- The owner turns this knob on top of a mower to set the cutting height: 270° with five click positions, also with gloves.
- Datum: the floor of its well in the cover, z 0, on the turning axis.
- Well: 56.5 across at the floor, widening upward. A 16.7 bore leads down to z -6.5, with a recess at the top for a 16 × 2 O-ring.
- A push-on ring for a 16 mm shaft must grip below z -6.5.
- Driven shaft: 10 across with a flat, 8 over the flat, at a shoulder at z -12; from there it tapers by 0.6° a side up to its end at z -1. It must turn without play.
- Clicks: notches in the floor at a radius of 17, 67.5° apart. The spring-ball plunger is 5 × 6, pressed in from below.
- Torque: 0.3 N m in use; 1.5 N m when forced against the end stop.
- Sun and rain. 20,000 a year.

The knob needs a firm grip, a visible pointer and a tight drive, all in a sunlit, wet place. One ASA moulding covers this.

A disc, 55 across and 2.4 thick, fills the well and runs 0.3 mm above its floor. On it stands a bar 50 mm long, narrow at the pointing end and about 19 wide at the other. Forcing it with 1.5 N m takes 30 N at each end, within reach of gloved fingers. The bar's ends are cored from below to 2 mm walls, so they hardly sink. Near the axis, on the side of the shaft's flat, nearly 6 mm stays solid across the bar, so its middle will show sink marks; a grained surface makes them less visible.

The 16 mm stem runs through the O-ring and on below the cover, where the ring grips it. Its D-shaped hole is 0.06 smaller than the shaft, which removes play. At 1.5 N m the flat sees about 30 MPa at its edge, below the yield of ASA.

The plunger sits in a boss under the bar's wide end, where there is height for it.

The part in FreeCAD (millimetres):

```python
"""Height dial. Its origin is the middle of the disc's underside."""

import math
import FreeCAD as App
import Part
from FreeCAD import Vector

DRAFT = 1
FINE_DRAFT = 0.6
UP = Vector(0, 0, 1)
DOWN = Vector(0, 0, -1)
DIAL_D = 55
DIAL_FLOOR = 212
DIAL_STEM = 16
DIAL_BASE = DIAL_FLOOR + 0.3
DETENT_R = 17
PLUNGER = (5, 6)
WORM_KEY = (10, 8, 200, 211)


def tan(degrees):
    return math.tan(math.radians(degrees))


def peg(at, way, length, d, draft=DRAFT):
    """A round boss or core pin: d across at its root, and tapering by the draft."""
    if draft:
        return Part.makeCone(d / 2, d / 2 - length * tan(draft), length, at, way)
    return Part.makeCylinder(d / 2, length, at, way)


def contour(corners, level, inset, axis):
    """A closed outline through corners (u, v, radius), drawn in by inset, on a plane across that axis."""
    place = {"z": lambda p: Vector(p.x, p.y, level), "x": lambda p: Vector(level, p.x, p.y), "y": lambda p: Vector(p.x, level, p.y)}[axis]
    points, edges, bends = [Vector(c[0], c[1], 0) for c in corners], [], []
    hand = math.copysign(1, sum(a.cross(b).z for a, b in zip(points, points[1:] + points[:1])))
    for k, p in enumerate(points):
        a, b = (p - points[k - 1]).normalize(), (points[(k + 1) % len(points)] - p).normalize()
        turn = math.atan2(a.cross(b).z, a.dot(b))
        p = p + Vector(-a.y - b.y, a.x + b.x, 0) * (hand * inset / (1 + a.dot(b)))
        r = corners[k][2] - inset * math.copysign(1, turn * hand) if len(corners[k]) > 2 and corners[k][2] else 0
        run = r * math.tan(abs(turn) / 2)
        bends.append((p - a * run, p + (b - a).normalize() * (r / math.cos(turn / 2) - r), p + b * run, r))
    for (start, middle, end, r), following in zip(bends, bends[1:] + bends[:1]):
        if r:
            edges.append(Part.Arc(place(start), place(middle), place(end)).toShape())
        edges.append(Part.LineSegment(place(end), place(following[0])).toShape())
    return Part.Wire(edges)


def prism(corners, start, end, draft=DRAFT, axis="z"):
    """That outline at start, drafted toward end. Along x the corners are (y, z); along y they are (x, z)."""
    first, last = contour(corners, start, 0, axis), contour(corners, end, abs(end - start) * tan(draft), axis)
    if draft:
        return Part.makeLoft([first, last], True, True)
    return Part.Face(first).extrude(last.CenterOfMass - first.CenterOfMass)


def slab(u0, u1, v0, v1, start, end, r=0, draft=DRAFT, axis="z"):
    return prism([(u0, v0, r), (u1, v0, r), (u1, v1, r), (u0, v1, r)], start, end, draft, axis)


def turned(profile):
    """A solid of revolution about z from its corners (r, z, radius)."""
    return Part.Face(contour(profile, 0, 0, "y")).revolve(Vector(0, 0, 0), UP, 360)


def d_section(d, flat, start, end):
    """A slightly tapered shaft end with a flat."""
    return peg(Vector(0, 0, start), UP, end - start, d, FINE_DRAFT).common(slab(-d, d, -d, flat - d / 2, start, end, 0, FINE_DRAFT))


def dial_grip(wall=0):
    """The pointer's bar: narrow and low in front, wide behind."""
    bar = prism([(-4.6 + wall, -25 + wall, 4 - wall), (4.6 - wall, -25 + wall, 4 - wall), (9.5 - wall, 25 - wall, 7 - wall), (-9.5 + wall, 25 - wall, 7 - wall)], 1 - wall, 18, 3)
    return bar.common(prism([(-30, -3), (30, -3), (30, 14 - wall), (12, 16 - wall, 40), (-30, 12.5 - wall)], -15, 15, 0, "x"))


d, flat, start, end = WORM_KEY
base, foot = DIAL_BASE, start + 0.6  # the 0.6 gap to the driven shaft's shoulder takes up tolerances in height
dial = dial_grip().removeSplitter()
dial = dial.makeFillet(1.5, [e for e in dial.Edges if all(v.Z > 9 for v in e.Vertexes)])
dial = dial.fuse(turned([(0, 0), (DIAL_D / 2, 0), (DIAL_D / 2 - 0.1, 2.4, 1), (0, 2.4)])).removeSplitter()
dial = dial.cut(dial_grip(2).cut(peg(Vector(0, 0, -5), UP, 25, DIAL_STEM - 0.1, -DRAFT))).removeSplitter()  # cored from below
dial = dial.fuse([
    peg(Vector(0, 0, 0), DOWN, base - foot, DIAL_STEM, 0.5),
    peg(Vector(0, DETENT_R, 0), UP, 14.3, PLUNGER[0] + 3, -FINE_DRAFT),
]).removeSplitter()
dial = dial.cut([
    peg(Vector(0, DETENT_R, 0), UP, PLUNGER[1], PLUNGER[0] - 0.08, 0),
    peg(Vector(0, DETENT_R, 0), UP, 13, PLUNGER[0] - 1),
]).removeSplitter()
dial = dial.cut([
    d_section(d - 0.06, flat - 0.06, start - base, end - base + 0.5),
    peg(Vector(0, 0, foot - base), UP, 0.8, d + 1, 40),
    peg(Vector(0, -1.1, end - base), UP, 13.1, 7.2, DRAFT),
]).removeSplitter()

result = dial
Part.show(result)
```
